- The turning top of a drone motor: it joins the magnet ring, the shaft and the propeller's holder.
- Datum: the upper bearing's inner ring, top face, z = 0, on the motor's axis. The part rests on it.
- Shaft: 10 mm, with a 14 mm head, 4 mm high, at its top. The head's top lies at z = 14, and the head pilots the holder.
- Holder: sits at z = 12 on four M3 screws, 20 x 30 mm apart.
- Magnet ring: bore 90 mm, outside 94 mm, top at z = 9. Its magnets run 0.6 mm from the stator.
- Fixed coils rise to z = 2.5, between radii of 24 and 37.5 mm.
- Load: 150 N upward and 5.2 N m, at 4,000 rpm.
- Mist and dust outside; 4,000 a year.

A 0.6 mm air gap leaves little room for run-out, so the bell is turned from 6061-T6 bar, with the shaft's bore and the magnet ring's spigot cut in one chucking.

The spigot is 7 mm deep and 0.06 mm larger than the ring, for a press fit. Its wall is only 2.5 mm, to save weight. The bore is 9.97 mm, a press on the shaft, and a 2 mm recess takes the shaft's head. Thrust thus lifts the head directly and does not rely on the press.

Material stays where the propeller pulls: a boss 44 mm across and 8 mm thick, with the four M3 threads. Outside it, a turned pocket leaves a 3 mm web, 6.5 mm above the coils. The web carries only the ring and its torque. Balancing putty goes in the same pocket.

A 14 mm neck reaches down to the bearing's inner ring.

The model, in build123d:

```python
"""Bell. With its magnet ring on, it is balanced by dabs of putty in the pocket, and blades are paired by their moment. The brief's z = 0, the top of the upper bearing's inner ring, lies at z = 40 here"""

import math
from collections import namedtuple
from build123d import *

PITCH = {3: 0.5, 4: 0.7, 5: 0.8, 6: 1.0}
POD_D = 94
BEARING = (10, 26, 8)  # 6000-2RS with C3 play
BEARING_ZS = (10, 32)
RING_TO = 49
RING_BORE = 90
BELL_TOP, BELL_BOSS = 52, (44, 44)
BELL_SPIGOT, BELL_SPIGOT_WALL, BELL_PRESS = 7, 2.5, 0.06  # pressed into the magnet ring
SHAFT_HEAD = (14, 50, 54)
HOLDER_SCREWS = [(x, y) for x in (-10, 10) for y in (-15, 15)]


def slope(degrees):
    return math.tan(math.radians(degrees))


Bore = namedtuple("Bore", "at along d depth tap sink", defaults=(0, 0))
DOWN = (0, 0, -1)


def turned(*profile, axis=Axis.Z):
    """A solid of revolution from (radius, z) corners, or from (x, radius) corners about X."""
    with BuildPart() as part:
        with BuildSketch(Plane.XZ) as section:
            Polygon(*profile, align=None)
        revolve(section.sketch, axis=axis)
    return part.part


def bores(holes):
    """What the drill takes away; threads are plain, at the major diameter."""
    cuts = []
    for h in holes:
        r, core = h.d / 2, (h.d - PITCH[h.d] if h.tap else h.d) / 2
        mouth = [(h.sink / 2, -1), (h.sink / 2, 0), (r, h.sink / 2 - r)] if h.sink else [(r, -1)]
        thread = [(r, h.tap), (core, h.tap)] if h.tap else []
        cuts.append(Plane(origin=h.at, z_dir=h.along) * turned((0, -1), *mouth, *thread, (core, h.depth), (0, h.depth + core / slope(59))))
    return cuts


def tube(d, wall, length, plane=Plane.XY):
    with BuildPart() as part:
        with BuildSketch(plane):
            Circle(d / 2)
            Circle(d / 2 - wall, mode=Mode.SUBTRACT)
        extrude(amount=length)
    return part.part


HUB_TOP = BEARING_ZS[1] + BEARING[2]
BELL_BORE = BEARING[0] - 0.03
BELL_RIM, SPIGOT_R = RING_TO - BELL_SPIGOT, (RING_BORE + BELL_PRESS) / 2
BELL_UNDER = [(6.5, HUB_TOP), (7, HUB_TOP + 0.5), (7, BELL_RIM), (SPIGOT_R - 0.5, BELL_RIM), (SPIGOT_R, BELL_RIM + 1), (SPIGOT_R, RING_TO), (POD_D / 2, RING_TO), (POD_D / 2, BELL_TOP - 1)]
BELL_POCKET_R = RING_BORE / 2 - BELL_SPIGOT_WALL
BELL_POCKETS = ((7, BELL_BOSS[1]), (BELL_BOSS[0] / 2, RING_TO))  # inner radius and floor of each step of the ring-shaped pocket
BELL_HOLES = [Bore((x, y, BELL_TOP), DOWN, 3, 11, 9.2) for x, y in HOLDER_SCREWS]


def ring(bore, outside, height):
    return tube(outside, (outside - bore) / 2, height)


head = SHAFT_HEAD[0] / 2 + 0.1
with BuildPart() as part:
    add(turned((BELL_BORE / 2, HUB_TOP), *BELL_UNDER, (POD_D / 2 - 1, BELL_TOP), (head, BELL_TOP), (head, SHAFT_HEAD[1]), (BELL_BORE / 2 + 0.5, SHAFT_HEAD[1]), (BELL_BORE / 2, SHAFT_HEAD[1] - 0.5)))
    for r, floor in BELL_POCKETS:
        add(Pos(0, 0, BELL_RIM) * ring(2 * r, 2 * BELL_POCKET_R, floor - BELL_RIM), mode=Mode.SUBTRACT)
    add(bores(BELL_HOLES), mode=Mode.SUBTRACT)

result = part.part
```
